- Sliding lower half of a telescoping table leg, with a foot plate welded to its lower end.
- Datum: centre of that lower end; heights measured up.
- It slides in a square tube, 73 mm inside and 450 mm deep, closed at the top.
- Two M16 bolts cross the outer tube in x, 35 and 85.8 mm above its open end. Each carries a 24 mm sleeve, which enters from +x and must bear on the inside of this tube's -x wall with 37 kN.
- Six settings, 50.8 mm apart. At the shortest, the outer tube stays at least 5 mm above the foot plate; at the longest, at least 150 mm remains inside.
- A foot's stem rises to 24 mm on the axis.
- 6,700 N along the leg, 140 N m of bending; powder coated.
- Quantity: 3,000 a year.

Six settings with two bolts one step apart need only seven holes, because neighbouring settings share one. The first is at 42 mm. That keeps the outer tube nearly 7 mm off the foot plate, and the lowest sleeve about 6 mm above the stem.

The +x holes are 24.5 mm, so the sleeves pass; the -x holes are 16.5 mm, so the sleeves land on solid wall. With a friction of 0.2, two bolts hold 2 x 37 x 0.2 = 15 kN along the leg, over twice the load.

S355 tube, 70 x 70 x 4 mm, leaves 3 mm of total play for coating and mill tolerance. At 440 mm long it stops 17 mm short of the closed end when shortest, and keeps 179 mm inside when longest.

The other two walls have a row of 16.5 mm holes, half a step off. The tube is drilled with its weld seam in the +x wall, because a bead inside the -x wall would keep the sleeves from seating flat. Sawing, drilling and deburring complete it.

The part in FreeCAD (millimetres):

```python
"""Inner tube."""

import FreeCAD as App
import Part
from FreeCAD import Vector

INNER_W, INNER_R = 70, 9
INNER_WALL = 4
INNER_L = 440
LEG_HOLE, LEG_STEP, LEG_STEPS, LEG_BOLTS = 16.5, 50.8, 5, 2
INNER_FIRST, INNER_HOLES = 42, LEG_STEPS + LEG_BOLTS
SLEEVE_HOLE = 24.5
INNER_X_HOLES = [INNER_FIRST + i * LEG_STEP for i in range(INNER_HOLES)]
INNER_Y_HOLES = [INNER_FIRST + (i - 0.5) * LEG_STEP for i in range(INNER_HOLES + 1)]
width = INNER_W
wall = INNER_WALL
radius = INNER_R
length = INNER_L
x_holes = INNER_X_HOLES
y_holes = INNER_Y_HOLES
sleeve_holes = INNER_X_HOLES


def rounded_bar(w, r):
    """Square bar along z with rounded corners."""
    bar = Part.makeBox(w, w, length, Vector(-w / 2, -w / 2, 0))
    return bar.makeFillet(r, [e for e in bar.Edges if e.BoundBox.ZLength > length / 2])


tube = rounded_bar(width, radius).cut(rounded_bar(width - 2 * wall, radius - wall))

holes = []
for z in x_holes:
    holes.append(Part.makeCylinder(LEG_HOLE / 2, 2 * width, Vector(-width, 0, z), Vector(1, 0, 0)))
for z in y_holes:
    holes.append(Part.makeCylinder(LEG_HOLE / 2, 2 * width, Vector(0, -width, z), Vector(0, 1, 0)))
for hole in holes:
    tube = tube.cut(hole)

for z in sleeve_holes:
    tube = tube.cut(Part.makeCylinder(SLEEVE_HOLE / 2, width, Vector(0, 0, z), Vector(1, 0, 0)))

result = tube
Part.show(result)
```
